All positions are from the axis of a lifting screw, in mm.

- The part joins a worm gearmotor, the screw's bearing and the mower's tub, and takes the screw's thrust: about 200 N at most, up or down. Of this, 120 N reaches the carriage that the screw moves; the rest is friction in the carriage's guide.
- Tub: three posts with holes for 3.9 thread-forming screws at (−25, 24), (−25, −24), (8, −30), tops level.
- Gearmotor: its flat face lies against the underside. M3 threads at (±9, −9) and (±9, 24).
- Ball bearing, 10 × 19 × 5: it stands on the top face. The screw's end and a circlip of 13 diameter turn below it, and reach 2 down.
- A cap with four M3 clearance holes at (±9, ±9) holds the bearing from above.
- The carriage's round guide, 87 across and 72 high, stands 70 away along +x.
- Dry inside. 3,000 a year.

Everything mounts on two parallel faces, so a flat plate is enough. It is laser-cut from 3 mm stainless sheet and tumbled, and needs no tool of its own.

The thickness comes from the screw's end, which reaches 2 mm below the bearing: 3 mm keeps it 1 clear of the motor. The central hole of 17 lets the 13 mm circlip turn and leaves a ledge 1 mm wide under the bearing's outer ring.

The screw pushes 70 mm aside of a guide 72 mm high, so the carriage presses on each end of the guide with about the full thrust. At a friction of 0.2 that takes 0.4 of it, and 120 N at the carriage needs 120 / 0.6 = 200 N at the screw.

The thrust acts about 9 mm outside the triangle of posts. The post at (−25, 24) then carries 0.595 of it, 119 N, at most 35 mm from a section through the central hole, and bends the plate there with up to 4,165 N mm. Beside the hole at least 47 − 17 = 30 mm of width is left. The section modulus is 45 mm³ and the stress at most 93 N/mm², under half of the 200 N/mm² or so at which common stainless sheet yields.

The cap's two screws at y = −9 pass through and run on into the motor. At y = 9 the motor has no threads, so those two holes are tapped M3 in the plate. The outline, 47 × 71 mm with 5 mm corners, takes in all the holes and stays 10 clear of the guide.

The model, in CadQuery:

```python
"""Lift plate."""

import cadquery as cq

LIFT_PLATE_T = 3
LIFT_PLATE = (-31, 16, -37, 34, 5)
LIFT_PLATE_SCREWS = [(-25, 24), (-25, -24), (8, -30)]
LIFT_MOTOR_SCREWS = [(x, y) for x in (-9, 9) for y in (-9, 24)]
LIFT_EYE = 17
BEARING_CAP_SCREWS = [(x, y) for y in (-9, 9) for x in (-9, 9)]  # the first two go on into the motor, the others into the plate

x0, x1, y0, y1, r = LIFT_PLATE

result = (
    cq.Workplane("XY")
    .center((x0 + x1) / 2, (y0 + y1) / 2)
    .rect(x1 - x0, y1 - y0)
    .extrude(LIFT_PLATE_T)
    .edges("|Z")
    .fillet(r)
    .faces(">Z")
    .workplane(origin=(0, 0, 0))
    .hole(LIFT_EYE)
    .pushPoints(LIFT_PLATE_SCREWS)
    .hole(4.5)
    .pushPoints(LIFT_MOTOR_SCREWS)
    .hole(3.4)
    .pushPoints(BEARING_CAP_SCREWS[2:])
    .hole(3)
)
```
